The bed of a food printer runs on two rails, each screwed down on the outward rim of a folded steel tray. The rim is only 2 mm thick, so something under it must take the screws' threads.

- The rim is 35 mm wide outside the tray's wall. The screw line runs 20 mm from that wall.
- Rail: 720 mm long, with twelve M4 screws at 60 mm, symmetrical about its middle. They reach 4.8 mm below the rim.
- A rubber buffer stands at each end of the rail, 370 mm from its middle, with an M4 screw that reaches 5 mm below the rim.
- With 10 kg on the bed's front corner, one bearing block pulls up on the rail with about 200 N.
- The tray is welded and powder-coated.
- Two in each machine, 600 a year.

One tapped bar replaces fourteen loose nuts for each rail, and stiffens the rim along its whole length. It is sawn from 12 x 5 mm bright flat bar in S235, drilled and tapped, then welded under the rim and coated with the tray, its fourteen threads plugged against the powder.

The thickness follows from the screws. They reach 4.8 to 5 mm below the rim, so 5 mm uses all of that thread, about seven turns of M4, and no tip stands out below. That is ample for the 200 N at a block.

At 12 mm wide, 4 mm of steel stays on each side of a thread, and the bar keeps 14 mm away from the tray's wall and 12 mm from its fold. The length of 760 mm runs 10 mm past each buffer screw, so that it ends level with the buffer's outer edge.

The part in build123d (millimetres):

```python
"""Nut bar."""

from build123d import *

X, Y, Z = Vector(1, 0, 0), Vector(0, 1, 0), Vector(0, 0, 1)
SIDES = LEFT, RIGHT = -1, 1


def grid(xs, ys):
    return [(x, y) for x in xs for y in ys]


def both(size, middle=0):
    return middle - size, middle + size


def mid(span):
    return sum(span) / 2


def size(span):
    return abs(span[1] - span[0])


def row(number, pitch, middle=0):
    return [middle + (k - (number - 1) / 2) * pitch for k in range(number)]


M4 = 4
RAIL_PITCH = 60
RAIL_HOLES = 12
BUFFER_D = 20
FEED_RAIL_X, FEED_RAIL_Y, FEED_RAIL_L = 125, -25, 720
FEED_RAIL_SCREWS = grid(both(FEED_RAIL_X), row(RAIL_HOLES, RAIL_PITCH, FEED_RAIL_Y))
FEED_BUFFERS = grid(both(FEED_RAIL_X), both((FEED_RAIL_L + BUFFER_D) / 2, FEED_RAIL_Y))
NUT_BAR = (12, 5, FEED_RAIL_L + 2 * BUFFER_D)  # under each brim
CUT = Mode.SUBTRACT
UPRIGHT = (Align.CENTER, Align.CENTER, Align.MIN)


def on_side(side, points):
    return [p for p in points if p[0] * side > 0]


def shifted(points, by):
    return [(u + by[0], v + by[1]) for u, v in points]


def spots(points, way, level):
    """Points (the two other coordinates, in the order x, y, z) on the plane square to way at that level."""
    return [(level, u, v) if way.X else (u, level, v) if way.Y else (u, v, level) for u, v in points]


def facing(point, way, x_dir=None):
    return Plane(point, x_dir=x_dir or (Y if way.X else X), z_dir=way).location


def slab(x, y, z, mode=Mode.ADD):
    with Locations((mid(x), mid(y), mid(z))):
        Box(size(x), size(y), size(z), mode=mode)


def pegs(d, points, way, level, length, mode=Mode.ADD):
    with Locations(*[facing(p, way) for p in spots(points, way, level)]):
        Cylinder(d / 2, length, align=UPRIGHT, mode=mode)


def holes(d, points, way, level, depth):
    pegs(d, points, way, level, depth, CUT)


NUT_BAR_SCREWS = shifted(on_side(RIGHT, FEED_RAIL_SCREWS + FEED_BUFFERS), (-FEED_RAIL_X, -FEED_RAIL_Y))

width, thickness, length = NUT_BAR
with BuildPart() as bar:
    slab(both(width / 2), both(length / 2), (-thickness, 0))
    holes(M4, NUT_BAR_SCREWS, -Z, 0, thickness)

result = bar.part
```
